Four posts carry the plate on which a delivery robot's arm stands. Each fits between a 5 mm plate, whose top is 255 mm above the floor, and a 10 mm plate, whose underside is at 539 mm. Both plates have a 6.6 mm hole on the post's axis. The posts stand at the corners of a 158 × 236 mm rectangle.

When the arm starts or stops hard, its 107 N m falls mostly on two posts 158 mm apart: about 760 N down on one, 600 N up on the other. Two of the posts also pass through a rubber grommet with a 24 mm bore, 253 mm above the lower plate. The shop makes 120 a year and has saws, drills and lathes. Use is indoors and dry.

The load runs along the post, so a plain bar with a thread in each end is enough. I saw it from hexagonal aluminium bar, because the flats let a spanner hold it while the screws are tightened.

The length is 539 - 255 = 284 mm. It must be equal on all four, or the arm's plate is bent when it is screwed down, so the ends are faced.

Bar of 17 mm across flats has 250 mm² of section, and 760 N gives 3 MPa. Buckling is far off, at some 40 kN. The size comes from the ends: it leaves 5.5 mm of metal round an M6 thread and a broad foot on each plate. Its corners measure 19.6 mm, so it passes the 24 mm grommet. The threads are 18 mm deep, and the holes run 3 mm further to give the tap room.

The part in OpenSCAD (millimetres):

```openscad
// Pedestal post. z = 0 is its lower end, which stands 255 mm above the floor.

$fn = 96;

CORE = 5;  // tapping drill for M6
CHASSIS_Z = 250;
CHASSIS_T = 5;
ARM_PLATE_Z = 539;
CHASSIS_TOP = CHASSIS_Z + CHASSIS_T;
POST_AF = 17;

length = ARM_PLATE_Z - CHASSIS_TOP;
eps = 0.5;

// Blind tapped hole down from z = 0 with the drill's point, drilled three pitches deeper.
module drilled(d, depth, core) {
    end = depth + 3 * (d - core);
    rotate_extrude()
        polygon([
            [0, eps], [d / 2, eps],
            [d / 2, -depth], [core / 2, -depth],
            [core / 2, -end], [0, -end - 0.3 * core]
        ]);
}

difference() {
    cylinder(r = POST_AF / 2 / cos(30), h = length, $fn = 6);

    mirror([0, 0, 1]) drilled(6, 18, CORE);
    translate([0, 0, length]) drilled(6, 18, CORE);
}
```
